A wing panel's upper and lower skins, 1 mm plywood, meet edge to edge at the leading edge. Alone, that joint has almost no glue area. This part backs it from inside.
- Panel: 1,734.4 mm long between its end faces, constant section.
- Outer surface at the nose: the upper skin turns through 50° at 19 mm radius, the lower through 65° at 11 mm, then continues at 87 mm radius.
- Ribs behind the skins can be relieved to suit.
- It goes in from the front, before the skins.
- Loads: air pressure at 100 km/h, the skins' torsion, and knocks in handling.
- Damp and sun-warmed wing; 120 a year.

Two 1 mm edges can't hold a wing's nose closed, so the joint needs a lap on both sides. The strip follows the upper skin through its whole 50° arc, about 16 mm of glue width. Below, it follows the tight arc and 5° of the flatter one, which makes about 19 mm.

I cut it flat from 1 mm ASA and bend it hot over a form. The section is constant, so one simple form serves the whole length, and the sheet takes the 9 mm inner bend without cracking, which dry plywood of that thickness wouldn't. ASA also doesn't swell if damp gets into the seam.

It lies 0.1 mm behind the skins for the glue. At 1,733.4 mm it is 1 mm shorter than the panel, so it never stands out at an end face and holds the joint open.

The part in OpenSCAD (millimetres):

```openscad
// Panel nose strip.

$fn = 360;

SEAM = 0.09;  // half the glue line between two half shells
SKIN = 1;
// [radius, angle] of the arcs from the nose; close to NACA 4415
WING_UPPER = [[19, 50]];
WING_LOWER = [[11, 65], [87, 22]];
CENTRE_X = 715;
PANEL_GAP = 0.6;
TIP_X = 2450;
PANEL_X = CENTRE_X + PANEL_GAP;
NOSE_STRIP_T = 1;    // behind the leading edge's seam
NOSE_STRIP_LAP = 5;  // degrees that it reaches into the lower flank's second arc
NOSE_STRIP_IN = SKIN + 0.1;
PANEL_NOSE_L = TIP_X - PANEL_X - 1;
length = PANEL_NOSE_L;

function backward(points) = [for (i = [len(points) - 1 : -1 : 0]) points[i]];

// The points of a flank's tangent arcs, from the nose backwards.
function flank(arcs, inset = 0, i = 0, centre = [0, SEAM], radius = 0, turned = 0) =
    i == len(arcs) ? [] :
    let (
        r = arcs[i][0],
        angle = arcs[i][1],
        c = centre + (r - radius) * [cos(turned), -sin(turned)],
        n = ceil(angle * $fn / 360)
    )
    concat(
        [for (k = [(i == 0 ? 0 : 1) : n])
            let (a = turned + angle * k / n)
            c + (r - inset) * [-cos(a), sin(a)]],
        flank(arcs, inset, i + 1, c, r, turned + angle)
    );

// Round the leading edge, from the nose strip's lower end to its upper one.
function nose_line(inset) =
    let (lower = flank([WING_LOWER[0], [WING_LOWER[1][0], NOSE_STRIP_LAP]], inset))
    concat(
        backward([for (p = lower) [p[0], -p[1]]]),
        flank(WING_UPPER, inset)
    );

module nose_band(outer, inner) {
    polygon(concat(nose_line(outer), backward(nose_line(inner))));
}

rotate([90, 0, 90])
    linear_extrude(height = length, center = true)
        nose_band(NOSE_STRIP_IN, NOSE_STRIP_IN + NOSE_STRIP_T);
```
